Design the centre housing of a servo, closed by a gear cover above and a lid below, 30,000 a year. In mm from the upper joint's centre (z up, y lengthwise), it is 40.3×20.2 outside, ends at z −20.5 and holds on x = 0: a 16×18 motor at y −10.45, face at z −0.7, with a 6 pilot, screws on 12 and a 5.3 pinion up to z 2 that meshes towards +y; 1.5 gear pins at y −1 and −10.45, their gears seated at z 0.8 and 5, the second gear hollow to 8.4; a 6-bore bearing at y 10, z 2.3, above a 10×4.5 potentiometer; a 17.2×30.6 board at z −20; and a 6×3 lead bush low in the +y wall. Four 1.8 screws pass at 15.1×35.2, and the output's 24° tab (radius 8.5, above z 2.3) must stop ±95° from +y under 0.49 N m.

One moulding carries motor, pins and bearing, so the gear centres at the deck don't depend on a joint. Glass-filled PBT is stiff and hardly swells. It is cored from below, with 1.2 mm walls and a 1.1 mm deck.

The second pin stands on the motor's own axis, so a tower 7.8 mm across bridges the pinion and fits inside the hollow gear. Its +y side is cut away to let the pinion mesh. Both pins press into blind 1.49 mm seats, 3.8 and 2.0 mm deep.

A hollow spigot of 5.98 mm takes the bearing, and the potentiometer's shaft comes up through it. Below the deck, a notched ring locates the potentiometer between two screw bosses, and a cradle spans 110° of the motor's side. Two ribs on the deck, each 24° wide, meet the tab at ±95°.

A lip 1.3 mm high locates the gear cover. Screw tubes fill the corners, and small crush ribs grip the board's edges without screws.

The part in FreeCAD (millimetres):

```python
"""Middle case. Motor and board housing with the gear deck; z = 0 is the seam under the top case."""

import FreeCAD as App
import Part
from FreeCAD import Vector
from math import radians, sin, sqrt, tan

LENGTH, WIDTH, CORNER_R = 40.3, 20.2, 1.2
DRAFT, SHUT_DRAFT = 0.5, 3.0  # on walls, and where steel shuts on steel
EDGE_R, LEAD_IN = 0.2, 0.3
ROOT_R = 0.3  # inside corners
SLIP, PLAY, ROOM = 0.01, 0.05, 0.1  # a side: a slip fit on steel, a locating fit and a free gap
END_PLAY = 0.2  # of the board, over the lid's ledge
CRUSH, CRUSH_R = 0.04, 0.3  # a crush rib stands so far into the part that it grips
MIDDLE_H = 20.5
COVER_LEDGE_H = 0.3
MIDDLE_WALL = 1.2
DECK_UNDER_Z = -0.7
DECK_Z, LIP_Z, LIP_W = 0.4, 1.3, 0.8
TOP_L, TOP_W = LENGTH - 0.2, WIDTH - 0.2
TOP_WALL = 0.85
LIP_SIZE = (TOP_W - 2 * (TOP_WALL + PLAY), TOP_L - 2 * (TOP_WALL + PLAY))
SCREW_X, SCREW_Y = 15.1, 35.2
SCREW_CLEAR_D = 1.9
SCREW_PILOT_D = 1.5
POST_R, ROOM_CORNER_R = 2.0, 0.6
PINION_2, WHEEL_3 = (0.4, 15, -0.075, 25), (0.4, 33, -0.3, 25)
PINION_3, WHEEL_4 = (0.5, 10, 0.2, 25), (0.5, 34, -0.2, 25)


def centres(pinion, wheel):
    return pinion[0] * ((pinion[1] + wheel[1]) / 2 + pinion[2] + wheel[2])


def tip_r(gear):
    return gear[0] * (gear[1] / 2 + 1 + gear[2])


OUTPUT_Y = 10.0
CENTRE_Y = OUTPUT_Y - centres(PINION_3, WHEEL_4)
END_Y = CENTRE_Y - centres(PINION_2, WHEEL_3)
PIN_TOP_Z = 12.8
CENTRE_PIN_L, END_PIN_L = 15.8, 9.8  # DIN 5402 needle rollers
PIN_SEAT_D = 1.49
PIN_BOSS_D = 3.2
GEAR_1_Z = 0.8
GEAR_2_Z = 2.2
DRUM_H = 3.7
DRUM_WALL = 0.9
OUTPUT_Z = 2.3
NECK_D = 6.8
TRAVEL = 95
TAB_ANGLE = 24
STOP_R, STOP_ANGLE, STOP_Z = 6.4, 24, 3.6
BEARING_BORE = 6.0
BEARING_W = 2.5
JOURNAL_D = BEARING_BORE - 2 * SLIP  # each bearing is pressed by its outer ring and slips on by its inner ring
SPIGOT_Z = OUTPUT_Z + BEARING_W - ROOM
TOWER_D, TOWER_BORE, TOWER_FLAT = 7.8, 5.8, 1.85
TOWER_CEILING_Z, TOWER_Z = 2.2, 3.4
MOTOR_D = 16.0
MOTOR_PILOT_D = 6.0
MOTOR_HOLES = 12.0
MOTOR_SCREW_D = 1.6
CRADLE_ANGLE, CRADLE_H, RIB_T = 110, 6.0, 0.9
POT_D = 10.0
POT_H = 4.5
POT_BUSH_D = 4.5
POT_SHAFT_D = 3.0
POT_TONGUE_W = 6.0
POT_RING_H, POT_CLAMP = 2.5, 0.1
POT_BACK_Z = DECK_UNDER_Z - POT_H
STRAP_HOLES = 13.6
BOARD_W = 17.2
BOARD_L = 30.6
BOARD_T = 0.8
BOARD_Z = -MIDDLE_H + COVER_LEDGE_H + END_PLAY
BOARD_TOP_Z = BOARD_Z + BOARD_T
BOARD_RIBS_Y, BOARD_RIB_REACH = (0.0, 13.6), 0.8
NOTCH_W, NOTCH_H = 6.0, 3.0  # low enough for the servo to tilt into a frame's opening of 41


def lean(height, angle=DRAFT):
    return abs(height) * tan(radians(angle))


def grid_places(x_spacing, y_spacing):
    return [(i * x_spacing / 2, j * y_spacing / 2) for i in (-1, 1) for j in (-1, 1)]


def strap_places(y=0.0):
    return [(0, y + side * STRAP_HOLES / 2) for side in (-1, 1)]


def peg(d, root, tip, y=0.0, x=0.0, angle=DRAFT):
    """A drafted boss or cored hole: d across at the level tip, wider at the level root."""
    radii = (d / 2 + lean(tip - root, angle), d / 2)
    base = Vector(x, y, min(root, tip))
    if angle:
        return Part.makeCone(*(radii if tip > root else radii[::-1]), abs(tip - root), base)
    return Part.makeCylinder(d / 2, abs(tip - root), base)


def mouth(d, z, into, y=0.0, x=0.0, size=LEAD_IN):
    """The lead-in of a hole that opens at the level z and runs up (into = 1) or down (-1)."""
    return peg(d, z, z + into * size, y, x, 45)


def outline(corners, z):
    """A closed wire at the level z through square corners (x, y, r), each rounded to its radius r."""
    points = [Vector(x, y, z) for x, y, _ in corners]
    rounds = []
    for i, (_, _, r) in enumerate(corners):
        p = points[i]
        back = (points[i - 1] - p).normalize()
        ahead = (points[(i + 1) % len(points)] - p).normalize()
        rounds.append((p + back * r, p + (back + ahead) * (r * (1 - sqrt(0.5))), p + ahead * r, r))
    edges = []
    for i, (start, middle, end, r) in enumerate(rounds):
        last = rounds[i - 1][2]
        if (start - last).Length > 1e-6:
            edges.append(Part.LineSegment(last, start).toShape())
        if r:
            edges.append(Part.Arc(start, middle, end).toShape())
    return Part.Wire(edges)


def rectangle(width, length, corner, z, inset=0.0):
    x, y = width / 2 - inset, length / 2 - inset
    r = corner - inset if corner else 0
    return outline([(x, -y, r), (x, y, r), (-x, y, r), (-x, -y, r)], z)


def room_outline(width, length, z, inset=0.0):
    """The room inside a wall, less the four screw posts in its corners."""
    x, y = width / 2 - inset, length / 2 - inset
    post_r, corner = POST_R + inset, ROOM_CORNER_R - inset
    post_x, post_y = SCREW_X / 2 - post_r, SCREW_Y / 2 - post_r
    return outline([
        (x, post_y, corner), (post_x, post_y, post_r), (post_x, y, corner),
        (-post_x, y, corner), (-post_x, post_y, post_r), (-x, post_y, corner),
        (-x, -post_y, corner), (-post_x, -post_y, post_r), (-post_x, -y, corner),
        (post_x, -y, corner), (post_x, -post_y, post_r), (x, -post_y, corner),
    ], z)


def loft(*wires):
    return Part.makeLoft(list(wires), True, True)


def edges_at(shape, z):
    return [e for e in shape.Edges if all(abs(v.Z - z) < 1e-4 for v in e.Vertexes)]


room = (WIDTH - 2 * MIDDLE_WALL, LENGTH - 2 * MIDDLE_WALL)
drum_ceiling = GEAR_2_Z + DRUM_H - DRUM_WALL
case = loft(
    rectangle(WIDTH, LENGTH, CORNER_R, -MIDDLE_H),
    rectangle(WIDTH, LENGTH, CORNER_R, 0, lean(MIDDLE_H)),
)
case = case.makeFillet(EDGE_R, edges_at(case, 0))

# Deck, with the lip that locates the top case
lip = loft(
    rectangle(*LIP_SIZE, CORNER_R / 2, 0),
    rectangle(*LIP_SIZE, CORNER_R / 2, LIP_Z, lean(LIP_Z)),
)
lip = lip.makeChamfer(EDGE_R, edges_at(lip, LIP_Z))
deck_room = Part.Face(room_outline(*(size - 2 * LIP_W for size in LIP_SIZE), DECK_Z)).extrude(Vector(0, 0, LIP_Z))
case = case.fuse(lip).removeSplitter().cut(deck_room)

# Room for motor and board, with a screw tube in each corner
motor_room = loft(
    room_outline(*room, -MIDDLE_H),
    room_outline(*room, DECK_UNDER_Z, lean(MIDDLE_H + DECK_UNDER_Z)),
)
motor_room = motor_room.makeFillet(ROOT_R, edges_at(motor_room, DECK_UNDER_Z))
case = case.cut(motor_room)
for x, y in grid_places(SCREW_X, SCREW_Y):
    case = case.cut(peg(SCREW_CLEAR_D, -MIDDLE_H, LIP_Z, y, x))

# Ribs that the board lies against; a crush rib on each, and one on each screw tube, grip the board's four edges
rib = loft(
    rectangle(2 * BOARD_RIB_REACH, RIB_T, 0, BOARD_TOP_Z),
    rectangle(2 * BOARD_RIB_REACH, RIB_T, 0, DECK_UNDER_Z, -lean(DECK_UNDER_Z - BOARD_TOP_Z)),
)
crush_size = (room[0] - BOARD_W + 2 * CRUSH, 2 * CRUSH_R, CRUSH_R)
crush_rib = loft(
    rectangle(*crush_size, BOARD_Z - ROOM, EDGE_R),
    rectangle(*crush_size, BOARD_Z - ROOM + EDGE_R),
    rectangle(*crush_size, BOARD_TOP_Z),
)
rib = rib.fuse(crush_rib).removeSplitter()
for side in (-1, 1):
    for y in BOARD_RIBS_Y:
        case = case.fuse(rib.translated(Vector(side * room[0] / 2, y, 0)))
for x, y in grid_places(SCREW_X - 2 * CRUSH_R, BOARD_L + 2 * (CRUSH_R - CRUSH)):
    case = case.fuse(peg(2 * CRUSH_R, DECK_UNDER_Z, BOARD_Z, y, x))
    case = case.fuse(peg(2 * ROOM, BOARD_Z, BOARD_Z - EDGE_R, y, x, angle=45))
case = case.removeSplitter()

# Cradle round the motor, and in it the boss of the centre pin
cradle_r = MOTOR_D / 2 + ROOM + PLAY
cradle_z = DECK_UNDER_Z - CRADLE_H
half_angle = CRADLE_ANGLE / 2
reach = 2 * cradle_r
spread = reach * tan(radians(half_angle))
wedge = Part.Face(Part.makePolygon([
    Vector(0, END_Y, cradle_z),
    Vector(spread, END_Y + reach, cradle_z),
    Vector(-spread, END_Y + reach, cradle_z),
    Vector(0, END_Y, cradle_z),
])).extrude(Vector(0, -lean(CRADLE_H) / sin(radians(half_angle)), CRADLE_H))
cradle = peg(2 * (cradle_r + RIB_T), DECK_UNDER_Z, cradle_z, END_Y)
cradle = cradle.cut(peg(2 * (cradle_r - lean(CRADLE_H)), cradle_z, DECK_UNDER_Z, END_Y)).common(wedge)
pin_boss = peg(PIN_BOSS_D, DECK_UNDER_Z, PIN_TOP_Z - CENTRE_PIN_L - RIB_T, CENTRE_Y)
pin_boss = pin_boss.cut(peg(2 * (cradle_r + EDGE_R), cradle_z, DECK_UNDER_Z, END_Y))
case = case.fuse(cradle).fuse(pin_boss).removeSplitter()

# Notched ring for the potentiometer, between two bosses that end short of its back, so that the strap clamps it
boss_outlines = []
for z, grow in ((POT_BACK_Z + POT_CLAMP, 0.0), (DECK_UNDER_Z, lean(POT_H - POT_CLAMP))):
    r = PIN_BOSS_D / 2 + grow
    low_y = OUTPUT_Y - STRAP_HOLES / 2 - r
    high_y = LENGTH / 2 - MIDDLE_WALL + grow
    boss_outlines.append(outline([(r, low_y, r), (r, high_y, 0), (-r, high_y, 0), (-r, low_y, r)], z))
pot_ring = peg(POT_D + 2 * (ROOM + RIB_T), DECK_UNDER_Z, DECK_UNDER_Z - POT_RING_H, OUTPUT_Y)
pot_ring = pot_ring.fuse(loft(*boss_outlines)).removeSplitter()
pot_ring = pot_ring.cut(peg(POT_D + 2 * ROOM, POT_BACK_Z, DECK_UNDER_Z, OUTPUT_Y))
pot_ring = pot_ring.cut(Part.makeBox(
    POT_D, POT_TONGUE_W + 2 * PLAY, POT_H, Vector(0, OUTPUT_Y - POT_TONGUE_W / 2 - PLAY, POT_BACK_Z)
))
case = case.fuse(pot_ring).removeSplitter()
for x, y in strap_places(OUTPUT_Y):
    case = case.cut(peg(SCREW_PILOT_D - 2 * lean(POT_H), POT_BACK_Z, DECK_UNDER_Z + EDGE_R, y, x))
    case = case.cut(mouth(SCREW_PILOT_D - EDGE_R, POT_BACK_Z + POT_CLAMP, 1, y, x))

# Tower over the motor pinion, open toward gear 1
opening = Part.makeBox(2 * TOWER_D, TOWER_D, 2 * TOWER_D, Vector(-TOWER_D, 0, -TOWER_D))
opening.rotate(Vector(0, 0, 0), Vector(1, 0, 0), SHUT_DRAFT)
opening.translate(Vector(0, END_Y + TOWER_FLAT, DECK_Z))
tower = peg(TOWER_D, DECK_Z, TOWER_Z, END_Y).cut(opening)
tower = tower.fuse(peg(PIN_BOSS_D, TOWER_Z, drum_ceiling, END_Y))
case = case.fuse(tower).removeSplitter()
case = case.cut(peg(TOWER_BORE, DECK_Z, TOWER_CEILING_Z, END_Y))
case = case.cut(peg(MOTOR_PILOT_D + 2 * SLIP, DECK_UNDER_Z, DECK_Z, END_Y, angle=0.0))
for side in (-1, 1):
    case = case.cut(peg(MOTOR_SCREW_D + 2 * ROOM, DECK_UNDER_Z, DECK_Z, END_Y, side * MOTOR_HOLES / 2, angle=0.0))
case = case.cut(mouth(MOTOR_PILOT_D + 2 * SLIP, DECK_UNDER_Z, 1, END_Y, size=EDGE_R))

# Blind seats that the two pins are pressed into
case = case.fuse(peg(PIN_BOSS_D, DECK_Z, GEAR_1_Z, CENTRE_Y)).removeSplitter()
for y, top, length in ((CENTRE_Y, GEAR_1_Z, CENTRE_PIN_L), (END_Y, drum_ceiling, END_PIN_L)):
    case = case.cut(peg(PIN_SEAT_D, top, PIN_TOP_Z - length, y, angle=0.0))
    case = case.cut(mouth(PIN_SEAT_D, top, -1, y, size=EDGE_R))

# Hollow spigot for the lower bearing
journal = peg(JOURNAL_D, OUTPUT_Z, SPIGOT_Z, OUTPUT_Y, angle=0.0)
journal = journal.makeChamfer(LEAD_IN, edges_at(journal, SPIGOT_Z))
case = case.fuse(peg(NECK_D, DECK_Z, OUTPUT_Z, OUTPUT_Y)).fuse(journal).removeSplitter()
case = case.cut(peg(POT_SHAFT_D + 2 * EDGE_R, DECK_UNDER_Z, SPIGOT_Z, OUTPUT_Y))
case = case.cut(peg(POT_BUSH_D + 2 * PLAY, DECK_UNDER_Z, DECK_Z + EDGE_R, OUTPUT_Y))
case = case.cut(mouth(POT_BUSH_D + 2 * PLAY, DECK_UNDER_Z, 1, OUTPUT_Y))

# Travel stops
for side in (-1, 1):
    middle = 90 + side * (TRAVEL + (TAB_ANGLE + STOP_ANGLE) / 2)
    base = Vector(0, 0, DECK_Z)
    stop = Part.makeCylinder(tip_r(WHEEL_4), STOP_Z - DECK_Z, base, Vector(0, 0, 1), STOP_ANGLE)
    stop = stop.cut(Part.makeCylinder(STOP_R, STOP_Z - DECK_Z, base))
    stop.rotate(Vector(0, 0, 0), Vector(0, 0, 1), middle - STOP_ANGLE / 2)
    stop.translate(Vector(0, OUTPUT_Y, 0))
    case = case.fuse(stop)
case = case.removeSplitter()

# Notch for the grommet
notch_foot = NOTCH_W / 2 + lean(NOTCH_H, SHUT_DRAFT)
notch = Part.Face(Part.makePolygon([
    Vector(-notch_foot, LENGTH / 2, -MIDDLE_H),
    Vector(notch_foot, LENGTH / 2, -MIDDLE_H),
    Vector(NOTCH_W / 2, LENGTH / 2, -MIDDLE_H + NOTCH_H),
    Vector(-NOTCH_W / 2, LENGTH / 2, -MIDDLE_H + NOTCH_H),
    Vector(-notch_foot, LENGTH / 2, -MIDDLE_H),
])).extrude(Vector(0, -2 * MIDDLE_WALL, 0))
case = case.cut(notch)

result = case.removeSplitter()
Part.show(result)
```
